In a walking robot's shank, this piece joins a cylinder's rod to the push rod that moves the foot, and is guided by a linear carriage. The datum is the centre of the piston rod's end shoulder; "down" is away from the cylinder, "forward" away from the rail.
- Piston rod: 8 mm, with an M6 thread 10 mm long.
- Carriage: mounting face 8 mm behind the rod's axis, 27 mm wide, with M3 threads 10 mm to each side, 3.5 and 18.5 mm down.
- Push rod: a spherical bearing with a ball 12 mm wide on an 8 mm pin, 32 mm down and 5 mm forward. The rod's eye is 5 mm thick, has a radius of 11 mm and tilts both ways, up to 8° sideways.
- Force: 5.3 kN pushing, 4.3 kN pulling.
- Eight are needed a year.

Three neighbours meet here from three directions, so I mill one block of 7075: sides and pin hole first, then the fork, the foot and the rod's thread.

The foot is 5 mm thick and 27 mm wide, like the carriage. The stem between the foot's screws is 12 mm wide, and 14 mm beside the lower pair, which just clears their 5.5 mm heads. It takes the M6 thread, 11.5 mm deep. Its inner corners, at the step and above the nose, have the 3 mm radius of a 6 mm cutter working from the front, as no cutter can leave them sharp. The step is only 1 mm to each side, so it slopes at 45° to make room for its radius. The radius above the nose still clears the screw heads, and leaves a wall of 2.7 mm between the nose's shoulder and the slot's corner, where a sharp corner would leave 1.5 mm.

The nose widens to 22 mm around the pin. Its slot is 12.1 mm wide for the ball, and ends 11.5 mm above the pin's centre, so the push rod's eye passes with 0.5 mm to spare while it is square to the pin. Tilted 8° sideways, its edge rises to 11 × cos 8° + 2.5 × sin 8° = 11.24 mm, which leaves 0.26 mm. Each cheek is 4.95 mm thick. Under full push the pin bears on them with 5,300 / (2 × 4.95 × 8) = 67 MPa. The hole is 0.03 mm under size, so the pin stays by its press fit.

CAD program (build123d, mm):

```python
"""Ankle crosshead."""

import math
from dataclasses import dataclass
from build123d import *

PRESSURE = 21  # MPa
PITCH = {2: 0.4, 2.5: 0.45, 3: 0.5, 4: 0.7, 5: 0.8, 6: 1, 8: 1.25, 10: 1.5}
CLEAR = {2: 2.4, 2.5: 2.9, 3: 3.4, 4: 4.5, 5: 5.5, 6: 6.6, 8: 9}  # ISO 273, medium
HEAD = {2: 3.8, 2.5: 4.5, 3: 5.5, 4: 7, 5: 8.5, 6: 10}  # ISO 4762
LEAD = 0.4  # lead-in chamfer of seats, spigots and pins
TIGHT = 0.03


@dataclass(frozen=True)
class Ram:
    """A double-acting cylinder along z: the rod leaves downward at z = 0, the valve lies toward +y."""

    name: str
    bore: int
    rod: int
    rod_m: int
    room: int  # the piston's travel from wall to cap
    piston: int  # its length, and that of the rod's threads
    thread: tuple  # of the cap: diameter, pitch, length
    plug: int  # how deep the cap reaches into the barrel
    gallery: int
    back: int  # from the axis to the face opposite the valve
    stand_out: int  # of the rod's shoulder, fully drawn in

    length = property(lambda r: END_WALL + r.room + r.piston + r.plug)
    core = property(lambda r: (r.thread[0] - r.thread[1], r.thread[2] + r.thread[1]))  # the thread's core hole: diameter, depth
    pad = property(lambda r: r.bore // 2 + 12)
    rod_length = property(lambda r: END_WALL + r.room + r.stand_out)
    push = property(lambda r: PRESSURE * math.pi * r.bore**2 / 4)  # N
    pull = property(lambda r: PRESSURE * math.pi * (r.bore**2 - r.rod**2) / 4)


END_WALL = 14
SLIDE = Ram("Slide", 18, 8, 6, 68, 10, (20, 1, 8), 15, 5, 16, 7)  # elbow and ankle: bolted down, with a crosshead on a rail
CARRIAGE_TOP, CROSSHEAD_FOOT, CARRIAGE_HOLES = -8, 5, [(x, z) for x in (-10, 10) for z in (-3.5, -18.5)]  # MGN12C
ANKLE_PIN = 5
PIN_DROP = -32
LINK_PIN = 8
BALL_WIDTH = 12
WAYS = {"+X": (1, 0, 0), "-X": (-1, 0, 0), "+Y": (0, 1, 0), "-Y": (0, -1, 0), "+Z": (0, 0, 1), "-Z": (0, 0, -1)}
CUT = Mode.SUBTRACT


def at(origin=(0, 0, 0), z="+Z", y=None):
    """A frame with its z axis, and its y axis if that matters, along named ways."""
    z_dir = Vector(WAYS[z])
    y_dir = Vector(WAYS[y or ("+Y" if z[1] == "Z" else "+Z")])
    return Plane(origin, y_dir.cross(z_dir), z_dir).location


def closed(arcs):
    """The face inside arcs (start, middle, end) and the straight lines between them."""
    edges = []
    for (a, middle, b), (following, _, _) in zip(arcs, arcs[1:] + arcs[:1]):
        if (b - a).length > 1e-6:
            edges.append(Edge.make_three_point_arc(a, middle, b))
        if (following - b).length > 1e-6:
            edges.append(Edge.make_line(b, following))
    return Face(Wire(edges))


def outline(corners, radius=0):
    """A polygon with rounded corners; a third number gives a corner a radius of its own."""
    points, arcs = [Vector(c[0], c[1]) for c in corners], []
    for k, p in enumerate(points):
        r = corners[k][2] if len(corners[k]) > 2 else radius
        a, b = (points[k - 1] - p).normalized(), (points[(k + 1) % len(points)] - p).normalized()
        half = math.acos(a.dot(b)) / 2
        arcs.append((p + a * (r / math.tan(half)), p + (a + b).normalized() * (r / math.sin(half) - r), p + b * (r / math.tan(half))))
    return closed(arcs)


def belt(*circles):
    """The outline that runs anticlockwise round circles (u, v, radius); it passes inside those with a negative radius."""
    normals = []
    for (u, v, r), (u2, v2, r2) in zip(circles, circles[1:] + circles[:1]):
        normals.append(math.atan2(v2 - v, u2 - u) - math.acos((r - r2) / math.hypot(u2 - u, v2 - v)))
    arcs = []
    for k, (u, v, r) in enumerate(circles):
        a = normals[k - 1]
        turn = (normals[k] - a) % math.tau if r >= 0 else -((a - normals[k]) % math.tau)
        arcs.append(tuple(Vector(u + r * math.cos(a + turn * t), v + r * math.sin(a + turn * t)) for t in (0, 0.5, 1)))
    return closed(arcs)


def box(u0, u1, v0, v1, radius=0):
    u0, u1, v0, v1 = *sorted((u0, u1)), *sorted((v0, v1))
    return outline([(u0, v0), (u1, v0), (u1, v1), (u0, v1)], radius)


def mirrored(half):
    """The corners of a symmetric outline from those of its right half."""
    return half + [(-c[0], *c[1:]) for c in reversed(half) if c[0]]


def pad(axis, faces, a, b, mode=Mode.ADD):
    """Extrudes sketches along an axis from a to b. They are drawn in (y, z) for X, (x, z) for Y and (x, y) for Z."""
    a, b = sorted((a, b))
    plane = {"X": Plane.YZ.offset(a), "Y": Plane.XZ.offset(-b), "Z": Plane.XY.offset(a)}[axis]
    extrude([plane * f for f in (faces if isinstance(faces, list) else [faces])], b - a, dir=plane.z_dir, mode=mode)


def pocket(axis, faces, a, b):
    pad(axis, faces, a, b, CUT)


def lathe(profile, places=(Location(),), mode=Mode.ADD):
    """Revolves a profile of (diameter, z) about z, once at each place."""
    section = Face(Wire.make_polygon([(d / 2, 0, z) for d, z in profile]))
    with BuildPart(mode=Mode.PRIVATE) as tool:
        revolve(section, Axis.Z)
    add([tool.part.solid().moved(place) for place in places], mode=mode)


def spots(way, level, points):
    """Frames on the face at that level which looks that way; points as for pad."""
    k = "XYZ".index(way[1])
    return [at((*p[:k], level, *p[k:]), way) for p in points]


def drill(places, d, depth, lead=0, sink=None):
    """Holes into the faces at places, with a lead-in chamfer or a counterbore (diameter, depth)."""
    mouth = [(sink[0], 0), (sink[0], -sink[1]), (d, -sink[1])] if sink else [(d + 2 * lead, 0), (d, -lead)] if lead else [(d, 0)]
    lathe([(0, 0), *mouth, (d, -depth), (0, -depth)], places, CUT)


def clear(places, m, depth, sunk=0):
    """Clearance holes for cap screws, their heads sunk so deep."""
    drill(places, CLEAR[m], depth, sink=(HEAD[m] + 1, sunk) if sunk else None)


def tap(places, m, depth, pitch=None, core=None):
    """Blind threads, with their core hole drilled on for the tap's lead."""
    pitch = pitch or PITCH[m]
    core = core or depth + round(2 * pitch + 0.5)
    lathe([(0, 0), (m, 0), (m, -depth), (m - pitch, -depth), (m - pitch, -core), (0, -core)], places, CUT)


def pin_hole(half, point, d, axis="X"):
    """A reamed hole right through, with a lead-in on the side that its pin comes from."""
    drill(spots("+" + axis, half, [point]), d, 2 * half, LEAD)


def crosshead(half, y):
    """Joins a rod, whose shoulder is at z = 0, to the rail's carriage; its nose is that wide to each side, round a pin so far forward."""
    with BuildPart() as p:
        pad("Y", box(-13.5, 13.5, -22, 0), CARRIAGE_TOP, CARRIAGE_TOP + CROSSHEAD_FOOT)
        pad("X", outline([(CARRIAGE_TOP, 0), (CARRIAGE_TOP, -22), (y + 7.5, -22), (y + 7.5, -10), (7, 0)]), -6, 6)
        pad("X", belt((y, PIN_DROP, 7.5), (y + 7.5, -22, 0), (-4.5, -22, 0)), -half, half)
        clear(spots("+Y", CARRIAGE_TOP + CROSSHEAD_FOOT, CARRIAGE_HOLES), 3, CROSSHEAD_FOOT)
        tap([at()], SLIDE.rod_m, SLIDE.piston + 1.5)
    return p.part


y, z = ANKLE_PIN, PIN_DROP
with BuildPart() as p:
    add(crosshead(11, y))
    # The nose's shoulders and the stem's wider part, below the thread's core hole; inner corners for a 6 mm cutter from the front
    pad("Y", outline(mirrored([(11, -23, 0), (11, -22, 0), (7, -22, 3), (7, -17, 0), (6, -16, 3), (6, -14, 0)])), CARRIAGE_TOP + 2, y + 7.5)
    pocket("Y", outline(mirrored([(BALL_WIDTH / 2 + 0.05, -45, 0), (BALL_WIDTH / 2 + 0.05, z + 11.5, 4)])), -20, 20)
    pin_hole(11, (y, z), LINK_PIN - TIGHT)

result = p.part
```
